This piece closes the underside of a small folding quadcopter and carries its two rear arm hinges from below. Datum: mid-plane, line through both hinge axes, and the seam with the body (z = 0, up positive).

- Hinge pins, 2.5 mm, at x = ±28; their lower ends are at z = -2.6. Each arm turns on this piece at z = +0.12, on a radius of 5 mm.
- A spring presses each arm down with 18 N, rising to 25 N as it folds.
- Opening to close: 39.6 wide, from 67 ahead to 10.7 behind, with an ear of 8.9 mm radius round each hinge.
- Body screw posts for 1.7 mm screws: x ±14.2, 55 ahead; x ±21.1, 10.6 ahead; x ±14.4, 4.5 behind. The middle pair ends at z = 0, the others at z = +1.2.
- A ground-viewing lens on the mid-plane, 7 ahead, ends at z = -4.7.
- Cooling fins, 23 mm wide, from 49.5 to 17.5 ahead, end at z = -1.7 and need outside air.
- The tail rests on this piece; the ground is at z = -8.4.
- Outdoor knocks; every gram counts. 100,000 a year.

The cover is a structural part: two hinges push down on it at its outer corners. It is moulded in PC-ABS for toughness, with a wall of about 1 mm to save weight.

Each arm turns on a raised ring of 10 mm outside diameter. Ribs tie ring and screw posts together. A 0.8 mm rib runs from hinge to hinge and rises 3.6 mm above the seam between them, so that the bending from one spring is balanced by the other.

The pins also position the cover. The left one sits in a close hole, the right one in a slot that is free by 0.45 mm along the line between them. Screw holes have 0.4 mm of play, so they don't fight the pins.

Eight slots, 26 x 2.4 mm, feed air to the fins. The lens has its own flared window. Two hollow feet, 14 mm apart, reach the ground.

The part in build123d (millimetres):

```python
"""Belly cover. The nose points to -y, the left side is +x, and z runs up from the ground.

The brief's datum lies at y = 28 (hinge axes) and z = 8.4 (seam).
"""

import math
from build123d import *

WALL = 1.0
DRAFT = 1.0
FINE_DRAFT = 0.6
EDGE_R = 0.8
CORNER_R = 0.5  # inside corners between walls, and at the roots of ribs and bosses
RIB = 0.8  # behind a face that shows
LARGE = dict(d=1.7, pilot=1.35, clear=1.9, boss=3.8, head=3.2, high=1.4)  # thread-forming screw 1.7
BELLY_SEAM = 8.4
HULL_LOW = 19.8  # half width at the belly seam
CHIN = [(20.6, -52.5, 30.4), (19.2, -39.3, BELLY_SEAM)]
KEEL = (16.5, -30.0, 5.3)  # front corner of the flat belly
REAR_PIVOT = (28.0, 28.0)
REAR_COVER_STEP = (15.0, 19.0, 8.55)
EAR_R = 8.9
EAR_TANGENTS = (-52, 30)
EAR_BACK = 38.7
BELLY_REAR_LOW = [(18.0, 2.4), (36.0, 3.9)]
BELLY_BLEND = 100.0  # of its floor's two creases, inside
PIN_D = 2.5
PIN_BOSS = 4.4
REAR_PIN_LOW = 5.8
SEAT_R = 5.0
SPIGOT = 0.6  # so deep the body's rear pair of screw posts stands in this cover
CLOSE, FREE = 0.05, 0.4  # play of a fit that locates, and of one that takes up the scatter between two mouldings
BELLY_SCREWS, BELLY_CUP = [(14.2, -27.0), (14.4, 32.5)], 9.6
HINGE_SCREW = (21.1, 17.4)  # with the rear belly screw it holds the belly cover up against a hinge's spring
FOOT_AT, BELLY_BEAM = (7.0, 31.5), 12.0  # top of the rib from one rear hinge to the other
FLOW_AT = 21.0


def polar(r, angle, at=(0, 0)):
    return (at[0] + r * math.cos(math.radians(angle)), at[1] + r * math.sin(math.radians(angle)))


def both(points):
    """Each point, and its twin on the other side of the body."""
    return [(side * p[0], *p[1:]) for p in points for side in (1, -1)]


def tan(angle):
    return math.tan(math.radians(angle))


def peg(at, root, tip, d, lean=FINE_DRAFT):
    """A round boss or cored hole along z, d across at its tip and wider toward its root."""
    plane = Plane((*at, root), z_dir=(0, 0, tip - root))
    return Solid.make_cone(d / 2 + abs(tip - root) * tan(lean), d / 2, abs(tip - root), plane)


def slotted(at, mouth, floor, d, way=0, lean=FINE_DRAFT):
    """A cored hole that is close on a pin of d across the direction way, and free along it."""
    with BuildSketch(mode=Mode.PRIVATE) as slot:
        with Locations(at):
            SlotCenterToCenter(FREE, d + CLOSE, way)
    return drawn(slot.sketch, floor, mouth, -lean)


def outline(points, radius=0):
    with BuildSketch() as sketch:
        with BuildLine():
            Polyline(*points, close=True)
        make_face()
        if radius:
            fillet(sketch.vertices(), radius)
    return sketch.sketch


def rectangle(x0, x1, y0, y1, radius=0):
    return outline([(x0, y0), (x1, y0), (x1, y1), (x0, y1)], radius)


def drawn(sketch, root, tip, lean=DRAFT):
    """The sketch at z = root, drawn to z = tip, narrowing by its draft."""
    with BuildPart() as solid:
        extrude(Pos(0, 0, root) * sketch, abs(tip - root), dir=(0, 0, tip - root))
        if lean:
            sides = [f for f in solid.faces() if abs(f.normal_at().Z) < 0.5]
            draft(sides, Plane((0, 0, root), z_dir=(0, 0, tip - root)), lean)
    return solid.part


def eased(shape, where=lambda p: True, inside=False, least=50):
    """Rounds a shape's outside corners, or its inside ones, that turn by more than least degrees and whose middle lies where."""
    solid, sides, sharp = shape.solid(), {}, []
    for face in solid.faces():
        for edge in face.edges():
            sides.setdefault(edge, []).append(face)
    for edge, faces in sides.items():
        if len(faces) == 2 and edge.length > 0.001 and where(edge @ 0.5):
            a, b = (face.normal_at(edge @ 0.5) for face in faces)
            if a.get_angle(b) > least and (a.cross(b).dot(edge % 0.5) < 0) == inside:
                sharp.append(edge)
    return solid.fillet(CORNER_R, sharp)


def along(points, y0, y1, radius=0):
    """A front view (x, z) drawn from y0 to y1."""
    return Plane.XZ * drawn(outline(points, radius), -y0, -y1, 0)


def flipped(shape, plane=Plane.YZ):
    return shape.mirror(plane)


def pair(shape):
    return [shape, flipped(shape)]


def flank(a, b, z, lean):
    """A facet through two points of the plan at height z, wider above by lean."""
    out = Vector(b[1] - a[1], a[0] - b[0]).normalized()
    return Plane((*a, z), x_dir=(b[0] - a[0], b[1] - a[1], 0), z_dir=out - Vector(0, 0, tan(lean)))


def slope(a, b):
    """A facet across the body through two points (y, z); run toward +y, it faces down."""
    return Plane((0, *a), x_dir=(1, 0, 0), z_dir=(0, b[1] - a[1], a[0] - b[0]))


def facet(a, b, c):
    normal = (Vector(b) - Vector(a)).cross(Vector(c) - Vector(a))
    return Plane(a, z_dir=normal if normal.X > 0 else -normal)


def faceted(facets, low, high, inset=0.0):
    """The block between two heights that the facets and their twins leave, each moved in by inset."""
    block = Solid.make_box(100, 200, high - low, Plane((-50, -110, low)))
    for plane in facets:
        o, n = plane.origin - plane.z_dir * inset, plane.z_dir
        for side in (1, -1) if abs(n.X) > 1e-6 else (1,):
            block = block.split(Plane((side * o.X, o.Y, o.Z), z_dir=(side * n.X, n.Y, n.Z)), Keep.BOTTOM).solid()
    return block


def ear_outline(inner):
    """Plan of a rear hinge's ear, from x = inner outward."""
    a, b = (polar(EAR_R, t, REAR_PIVOT) for t in EAR_TANGENTS)
    foot = (HULL_LOW, a[1] - (a[0] - HULL_LOW) / tan(-EAR_TANGENTS[0]))
    corner = (b[0] - (EAR_BACK - b[1]) * tan(EAR_TANGENTS[1]), EAR_BACK)
    with BuildSketch() as sketch:
        with BuildLine():
            Polyline(b, corner, (inner, EAR_BACK), (inner, foot[1]), foot, a)
            ThreePointArc(a, polar(EAR_R, 0, REAR_PIVOT), b)
        make_face()
    return sketch.sketch


def belly_body(inset=0.0):
    side, corner = (HULL_LOW, KEEL[1], BELLY_SEAM), CHIN[1]
    rim = lambda p: (p[0], p[1], p[2] - 0.6)  # a land under the seam
    facets = [facet(rim(side), (HULL_LOW, 0, BELLY_SEAM - 0.6), KEEL), facet(rim(corner), rim(side), KEEL), slope(rim(corner)[1:], KEEL[1:]),
              flank(side[:2], (HULL_LOW, 0), BELLY_SEAM, 3), flank(corner[:2], side[:2], BELLY_SEAM, 3), flank((0, corner[1]), corner[:2], BELLY_SEAM, 20), flank((1, 18), (0, 18), 0, 0)]
    with BuildPart() as body:
        with BuildSketch(mode=Mode.PRIVATE) as plan:
            add(ear_outline(0))
            mirror(about=Plane.YZ)
            if inset:
                offset(amount=-inset, kind=Kind.INTERSECTION)
        (x0, z0), (x1, z1) = BELLY_REAR_LOW
        add(drawn(plan.sketch, BELLY_SEAM, z0, 14))
        with BuildSketch(Plane.XZ) as section:
            half = [(x0, z0 + inset), (2 * x1 - x0, 2 * z1 - z0 + inset), (2 * x1 - x0, 20)]
            add(outline([*half, *[(-x, z) for x, z in half[::-1]]]))
            if inset:
                fillet(section.vertices().group_by(Axis.Y)[0], BELLY_BLEND)
        extrude(amount=50, both=True, mode=Mode.INTERSECT)
        if not inset:
            fillet([e for e in body.edges() if e.bounding_box().max.Z < 5 and not (abs(abs(e.center().X) - x0) < 0.1 and e.length > 20)], EDGE_R)
        add(faceted(facets, KEEL[2] + inset, BELLY_SEAM, inset))
    return body.part


def belly_holes():
    slots = [drawn(rectangle(-13, 13, y - 1.2, y + 1.2, 1.1), KEEL[2] - 1, KEEL[2] + WALL + 0.2, 0) for y in range(-21, 8, 4)]
    return [*slots, peg((0, FLOW_AT), 1, 4, 6.0, 10)]


with BuildPart() as cover:
    add(eased(belly_body(), inside=True))
    seat, (front_screw, rear_screw), y = REAR_COVER_STEP[2] - 0.03, BELLY_SCREWS, REAR_PIVOT[1]
    posts = [(REAR_PIVOT, seat, PIN_BOSS + FREE), (front_screw, BELLY_CUP, LARGE["head"] + 2.2), (rear_screw, BELLY_CUP + SPIGOT, LARGE["boss"] + FREE + 2 * RIB)]
    with BuildPart(mode=Mode.PRIVATE) as webs:  # up to the seam
        add(peg(REAR_PIVOT, 2, BELLY_SEAM, 2 * SEAT_R + 0.1) - peg(REAR_PIVOT, BELLY_SEAM, 2, 2 * SEAT_R - 2.1))
        add([peg(p, 2, BELLY_SEAM, d + 0.1) for p, _, d in posts])
        add(peg(HINGE_SCREW, 2, BELLY_SEAM, LARGE["head"] + 2.2))
        for a, b in ((REAR_PIVOT, HINGE_SCREW), (polar(SEAT_R - 0.5, 135, REAR_PIVOT), rear_screw), (HINGE_SCREW, rear_screw), (HINGE_SCREW, polar(6, EAR_TANGENTS[0], HINGE_SCREW)), (REAR_PIVOT, polar(9, 0, REAR_PIVOT)), (REAR_PIVOT, (0, y))):  # ribs
            way = math.degrees(math.atan2(b[1] - a[1], b[0] - a[0]))
            add(Pos(a) * Rot(0, 0, way) * drawn(rectangle(0, math.dist(a, b), -RIB / 2, RIB / 2), BELLY_SEAM, 2, -FINE_DRAFT))
    pockets = [eased(pocket, lambda p: p.Z < BELLY_SEAM - 0.2) for pocket in belly_body(WALL).cut(*pair(webs.part)).solids() if pocket.center().X > -1]
    add([*pockets, *(flipped(pocket) for pocket in pockets if pocket.center().X > 1)], mode=Mode.SUBTRACT)
    ring = peg(REAR_PIVOT, BELLY_SEAM, seat, 2 * SEAT_R) - peg(REAR_PIVOT, seat, BELLY_SEAM, 2 * SEAT_R - 1.9)  # the arm turns on it
    foot = peg(FOOT_AT, BELLY_REAR_LOW[0][1] + 0.5, 0, 4.0, 12)
    add([b for boss in (ring, foot, *(peg(p, BELLY_SEAM, tip, d) for p, tip, d in posts)) for b in pair(boss)])
    add(belly_holes(), mode=Mode.SUBTRACT)  # air for the heat spreader, window of the flow camera
    beam = [(18.2, BELLY_SEAM), (15.5, BELLY_BEAM)]  # it carries the thrust of both hinges' springs
    add(along([*beam, *[(-x, z) for x, z in beam[::-1]]], y - 1, y + 1) & drawn(rectangle(-20, 20, y - RIB / 2, y + RIB / 2), BELLY_SEAM, BELLY_BEAM, FINE_DRAFT))
    left, right = both([REAR_PIVOT])  # the left hinge's pin locates it, and the right one clocks it in a slot
    add([peg(left, BELLY_CUP, REAR_PIN_LOW - 0.1, PIN_D + CLOSE, 0.1), peg(left, seat + 0.1, seat - 0.3, PIN_D, 45),
         slotted(right, BELLY_CUP, REAR_PIN_LOW - 0.1, PIN_D, 0, 0.1), slotted(right, seat + 0.1, seat - 0.3, PIN_D - CLOSE, 0, 45)], mode=Mode.SUBTRACT)
    clear, sunk = LARGE["d"] + FREE, LARGE["head"] + FREE + 0.1
    holes = [peg(REAR_PIVOT, REAR_PIN_LOW, BELLY_REAR_LOW[1][1] + 0.5, 1.5), peg(rear_screw, BELLY_CUP + 1, BELLY_CUP, LARGE["boss"] + FREE, 3),
             *[peg(p, 1, BELLY_CUP - 1.2, sunk) for p in BELLY_SCREWS], *[peg(p, 5, BELLY_CUP + 1, clear, 0.1) for p in BELLY_SCREWS],
             peg(HINGE_SCREW, 1, BELLY_SEAM - 1.2, sunk), peg(HINGE_SCREW, 5, BELLY_CUP, clear, 0.1), peg(FOOT_AT, BELLY_REAR_LOW[0][1] + WALL + 0.1, WALL, 2.3, 12)]
    add([h for hole in holes for h in pair(hole)], mode=Mode.SUBTRACT)

result = cover.part
```
